Site electricians connect copper or aluminium cables to a 200 A switch, with an Allen key and from the front only. Each cable needs a terminal, four to a switch, hence 8,000 a year.

- Cables: 6 AWG to 350 kcmil; the largest is about 17.3 mm across its bare strands. Three run parallel to the copper bar they connect to, the fourth across it.
- The terminal stands on that bar, 20 mm wide and 4.8 mm thick.
- It is held by one M8 x 16 bolt from under the bar, whose end stands 11.2 mm above the bar and must not touch the cable.
- Insulating ribs on both sides leave 28.4 mm at its foot and keep it from turning.
- The cable is clamped by an M16 x 20 set screw.
- Indoors, with daily warming and cooling.

A solid block does all of this with three holes. I saw it from 28 mm square bar of 6061-T6 aluminium, drill and tap it in a jig, and tin it. Aluminium suits both kinds of cable, and the tin keeps oxide out of the joints. The square section fills the space between the ribs, so one bolt is enough.

The cable's bore is 19 mm, which passes 350 kcmil with 1.7 mm to spare and leaves 4.5 mm of wall on each side. Its floor is 17 mm thick, so that the bolt's hole ends below the bore. With a floor of 12 mm the hole opens into the bore right under the set screw, which presses a 6 AWG cable, 4.7 mm across, down into the 8 mm hole and onto the bolt, whose end is only 0.8 mm below. An M8 x 12 bolt ends 4.8 mm below, but the cable still sinks into the hole.

The hole is 13.5 mm deep, which leaves a bottoming tap 2.3 mm beyond the bolt's end. The drill's point goes 2 mm deeper, so 1.5 mm of metal stays above the point and 3.5 mm around it. Tightened to 15 N m the bolt pulls about 9 kN, and its 11.2 mm of thread in this aluminium bears over 30 kN.

The block is 49 mm tall. That leaves 13 mm above the bore for the M16 thread, which has to bear the whole clamping force. The screw runs on down into the bore, far enough to reach a thin cable, though only about 6 mm of full thread then holds it. On the largest cable, which it presses from 17.3 to about 15 mm, its top stands 52 mm above the bar, just under the fuse's blade at 53.7 mm.

The model, in CadQuery:

```python
"""Lug."""

import cadquery as cq

LUG_W, LUG_HIGH, LUG_FLOOR, LUG_BORE = 28, 49, 17, 19
BOLT_HOLE = 13.5  # blind; the drill's point goes 2 deeper

w, axis = LUG_W / 2, LUG_FLOOR + LUG_BORE / 2

cross_bore = (
    cq.Workplane("XZ", origin=(0, 0, axis))
    .circle(LUG_BORE / 2)
    .extrude(w, both=True)
)

result = (
    cq.Workplane("XY")
    .box(LUG_W, LUG_W, LUG_HIGH, centered=(True, True, False))
    .faces(">Z")
    .workplane()
    .hole(16, LUG_HIGH - axis)
    .faces("<Z")
    .workplane()
    .hole(8, BOLT_HOLE)
    .cut(cross_bore)
)
```
